A toy quadcopter needs two propellers that turn anticlockwise seen from above; two others of opposite hand complete the set.

1. Each must lift 12 gf at 25,500 rpm with at most 0.65 mN·m. Full throttle is 36,000 rpm.
2. One runs in the mouth of a round duct, the other just above the rim of its own. Both ducts are at least 48 mm across at the mouth.
3. The motor shaft is plain, 0.8 mm in diameter, and ends 5 mm above the motor's face. The fixed holder reaches 0.8 mm above that face.
4. It must hold at full thrust, 24 gf, yet come off by hand without tools.
5. An assembler must be able to tell the two hands apart by eye.
6. Our moulding lines fill walls down to 0.7 mm.

The duct sets the diameter: 42 mm leaves 3 mm of air at the tips. Two blades are enough, and PP bends in a strike where a brittle plastic would chip.

The blades twist from 32° near the hub to 10° at the tip. At 16 mm radius this is a pitch of 2π × 16 × tan 13° = 23 mm. They are widest between 10 and 13 mm radius. A thin, sharp edge would be better in the air, but the mould would not fill, so the blades must keep 0.7 mm out to their rounded edges. The camber makes the trailing edge steeper than the rest of the blade: with BLADE_EDGE at 0.7 mm it would be only about 0.65 mm thick square to its faces, and 0.63 mm by the hub. BLADE_EDGE is therefore 0.8 mm. By the hub, where the blade stands at 31° and its trailing edge at 40°, this leaves 0.8 × cos 40° / cos 31° = 0.71 mm, and farther out more.

The hub is 4.2 mm across and sits 0.6 mm above the holder. Its blind bore is 3.6 mm deep. Only the top 1.7 mm grips, at 0.75 ± 0.03 mm, which is tight at both limits; below that the bore just guides the shaft. I estimate 25 N to pull it off, still to be tested.

One raised pip on each blade marks this hand.

The part in build123d (millimetres):

```python
"""Propeller A. z = 0 is the underside of the hub, 1.4 mm above the motor's face."""

import math
from build123d import *

DRAFT = 1
SHAFT_D = 0.8
SHAFT_OUT = 5
BUSH = (2.2, 0.8)
HUB_D, HUB_H, HUB_GAP, HUB_GRIP, BLADE_T, BLADE_EDGE, BLADE_Z, CAMBER = 4.2, 4.6, 0.6, 0.05, 0.78, 0.8, 2.5, 0.05  # BLADE_EDGE allows for the camber, which thins the trailing edge
HUB_LAND = 1.7  # only the top of the bore grips the shaft, so that some 25 N pull a propeller off
PIPS = {"A": 1, "B": 2}
PIP_D = 0.9
PIP_H = 0.3
PIP_PITCH = 1.8
PIP_BLADE = 6
BLADE_ROWS = [(1.2, 2.2, 32), (4, 4.2, 28), (7, 6.2, 22.5), (10, 7.2, 18.5), (13, 7.2, 15.5), (16, 6.4, 13), (18.5, 4.9, 11.5), (20.2, 2.8, 10.5), (21, 0.8, 10)]  # radius, chord, angle


def tan(degrees):
    return math.tan(math.radians(degrees))


def turned(outline, axis=Axis.Z):
    """A body of revolution from its half outline (r, z), or (x, r) about Axis.X."""
    with BuildPart() as part:
        with BuildSketch(Plane.XZ):
            with BuildLine():
                Polyline(*outline, close=True)
            make_face()
        revolve(axis=axis)
    return part.part


def cone(x, y, r, z0, z1, draft=0):
    """Radius r at z0, narrowing toward z1."""
    return Pos(x, y) * turned([(0, z0), (r, z0), (r - abs(z1 - z0) * tan(draft), z1), (0, z1)])


def pips(hand, first, pitch, top):
    return [cone(first + k * pitch, 0, PIP_D / 2, top - 0.5, top + PIP_H, 3 * DRAFT) for k in range(PIPS[hand])]


def camber_line(chord, angle, hand):
    """Trailing edge, control point and leading edge (y, z) of a blade that points to +x; the curve rises half as high as the control point. Hand 1 turns anticlockwise from above."""
    run, rise = chord / 2 * math.cos(math.radians(angle)), chord / 2 * math.sin(math.radians(angle))
    return [(-hand * run, BLADE_Z - rise), (0, BLADE_Z + 2 * CAMBER * chord), (hand * run, BLADE_Z + rise)]


def blade(hand):
    with BuildPart() as part:
        for r, chord, angle in BLADE_ROWS:
            halves = [t / 2 / math.cos(math.radians(angle)) for t in (BLADE_EDGE, 2 * BLADE_T - BLADE_EDGE, BLADE_EDGE)]
            back, face = ([(y, z + side * half) for (y, z), half in zip(camber_line(chord, angle, hand), halves)] for side in (1, -1))
            tail, _, nose = camber_line(chord + 3 * BLADE_EDGE, angle, hand)
            with BuildSketch(Plane.YZ.offset(r)):
                with BuildLine():
                    Bezier(*back)
                    Bezier(back[-1], nose, face[-1])
                    Bezier(*face[::-1])
                    Bezier(face[0], tail, back[0])
                make_face()
        loft()
    return part.part


def propeller_bore():
    r, deep = (SHAFT_D - HUB_GRIP) / 2, SHAFT_OUT - BUSH[1] - HUB_GAP
    guide = SHAFT_D / 2 + 0.01
    return turned([(0, 0), (r + 0.25, 0), (guide, 0.35), (guide, deep - HUB_LAND - 0.2), (r, deep - HUB_LAND), (r, deep), (0, deep)])


hand = 1

with BuildPart() as part:
    add(cone(0, 0, HUB_D / 2, 0, HUB_H, DRAFT))
    fillet(part.edges().group_by(Axis.Z)[-1], 0.6)
    with PolarLocations(0, 2):
        add(blade(hand))
        add(pips("A" if hand > 0 else "B", PIP_BLADE, PIP_PITCH, BLADE_Z + BLADE_T))
    add(propeller_bore(), mode=Mode.SUBTRACT)

result = part.part
```
